The tiller's hood is open at both ends, and stones leave there at up to 28 m/s. Design the frame that holds the bars of each side guard. 24 a year.

All in one upright plane. The datum is the foot of a solid 42.4 mm round post, on its axis. The post leans back at 65° from level and is 754 mm long. The hood's edge tube, 48.3 mm in diameter, rests on its top and curves down, on a centreline radius of 1,230 mm, to a hinge 837 mm behind the datum and 266 mm up. Stay 50 mm clear of that hinge's tube, 48.3 mm in diameter, and don't touch the edge tube, because the post alone stops the hood. Behind the panel the tiller's back wall closes the hood: its front face stands 788 mm behind the datum at the datum's height, and 819 mm behind it at the wall's top, 234 mm up.

Two foot plates, 110 mm long, lie level at the datum's height, centred 11 and 563 mm behind it. Seven 18 mm rods stand parallel to the post, from 90 to 486 mm off its axis at equal steps.

The frame ties post, feet and rods into one stiff panel. I cut it in one piece from 20 mm S355 plate, so its four corners need no welds and the rods have a true edge to stand on.

It is a four-sided ring with a broad, solid rear side. The front leg lies along the post for about 715 mm and props it. The sill is 744 mm long and 25 mm high, rests on both foot plates and stands out 150 mm behind the rear one. The front leg is 20 mm wide and the top 22 mm, close to square bar. The rods, 66 mm apart, leave gaps of 48 mm.

The top curves down toward the hinge, because the hood's edge tube does. It is an arc about the centre of that tube's curve, 1,178 mm in radius outside and 1,156 mm inside, and so stays 28 mm under the tube all along. A straight top with 28 mm at its rear corner would leave about 115 mm further forward, and a stone can pass there that the rods would stop. The rods must reach the arc, up to 88 mm further than a straight top. I ask their designer for 631, 594, 552, 506, 456, 402 and 343 mm on the axis, from the front, with the upper ends cut to the arc's slope.

Behind the last rod the plate runs on, solid and in the same piece, to 20 mm from the back wall and 50 mm from the hinge's tube. A rear leg only 22 mm wide would leave 162 mm open to the wall at the sill, and 85 mm at the wall's top. As it is, no gap behind the post is wider than 50 mm.

The part in build123d (millimetres):

```python
"""Guard frame, drawn from the machine's origin: Y runs back and Z up. The brief's datum, the post's foot, lies at Y -3009.4, Z 946, and X = 0 is
the middle of the plate."""

from math import acos, atan2, cos, degrees, dist, radians, sin, tan
from build123d import *

CUT = Mode.SUBTRACT
ROTOR = (-3455, 722)
HOUSING_R = 212
TOOL_HIGH = ROTOR[1] + HOUSING_R
SHIELD_AXIS = (-2172, 1212)
SHIELD_LIP = (-2840, 1713)
SHIELD_R = 1230
SHIELD_TUBE_D = 48.3
FRAME_FOOT, FRAME_HEAD = (-2280, ROTOR[1] - HOUSING_R), (-2190, 1180)  # the front face of the tiller's back wall
GUARD_ANGLE = 65
GUARD_POST_D = 42.4
GUARD_FOOT_T = 12


def polar(centre, r, angle):
    return centre[0] + r * cos(radians(angle)), centre[1] + r * sin(radians(angle))


def bearing_of(a, b):
    return degrees(atan2(b[1] - a[1], b[0] - a[0]))


SHIELD_CENTRE = polar(SHIELD_AXIS, SHIELD_R, bearing_of(SHIELD_AXIS, SHIELD_LIP) + degrees(acos(dist(SHIELD_AXIS, SHIELD_LIP) / 2 / SHIELD_R)))


def joined(corners, closed=True):
    edges = []
    for here, following in zip(corners, corners[1:] + [corners[0] if closed else None]):
        edges += [Edge.make_three_point_arc(*here)] if len(here) == 3 else []
        edges += [Edge.make_line(here[-1], following[0])] if following and (Vector(here[-1]) - Vector(following[0])).length > 1e-6 else []
    return Wire(edges)


def upright(wire):
    face = Face(wire)
    return face if face.normal_at().Z > 0 else -face


def guard_point(across, along):
    """A point of the side guard, measured across and along its bars from the centre of the curve of the hood's edge tube."""
    return polar(polar(SHIELD_CENTRE, along, GUARD_ANGLE), across, GUARD_ANGLE - 90)


def guard_foot(across, z):
    return (z - guard_point(across, 0)[1]) / sin(radians(GUARD_ANGLE))


def on_bar(across, z):
    """Where a line along the bars stands at a height."""
    return guard_point(across, guard_foot(across, z))


def by_wall(z):
    """A point of the rear edge, which stays 20 clear of the tiller's back wall."""
    lean = radians(bearing_of(FRAME_FOOT, FRAME_HEAD))
    return FRAME_HEAD[0] - (FRAME_HEAD[1] - z) / tan(lean) - 20 / sin(lean), z


GUARD_Z = TOOL_HIGH + GUARD_FOOT_T
GUARD_SILL = GUARD_Z + 25
GUARD_TOP_R = SHIELD_R - SHIELD_TUBE_D / 2 - 28  # 28 clear of the edge tube all along


def outline(front, rear, r, *corners):
    """Through the corners, and closed by an arc about the centre of the edge tube's curve; front and rear are its ends' distances from the post's
    axis."""
    start, end = [GUARD_ANGLE - 90 + degrees(acos(across / r)) for across in (rear, front)]
    return upright(joined([*[(p,) for p in corners], [polar(SHIELD_CENTRE, r, a) for a in (start, (start + end) / 2, end)]]))


FRONT = GUARD_POST_D / 2

with BuildPart() as part:
    with BuildSketch(Plane.YZ):
        add(outline(FRONT, 600, GUARD_TOP_R, on_bar(FRONT, GUARD_Z), by_wall(GUARD_Z), by_wall(FRAME_HEAD[1])))
        with Locations(SHIELD_AXIS):
            Circle(SHIELD_TUBE_D / 2 + 50, mode=CUT)  # room round the hinge's tube
        add(outline(FRONT + 20, 545, GUARD_TOP_R - 22, on_bar(FRONT + 20, GUARD_SILL), on_bar(545, GUARD_SILL)), mode=CUT)
    extrude(amount=10, both=True)

result = part.part
```
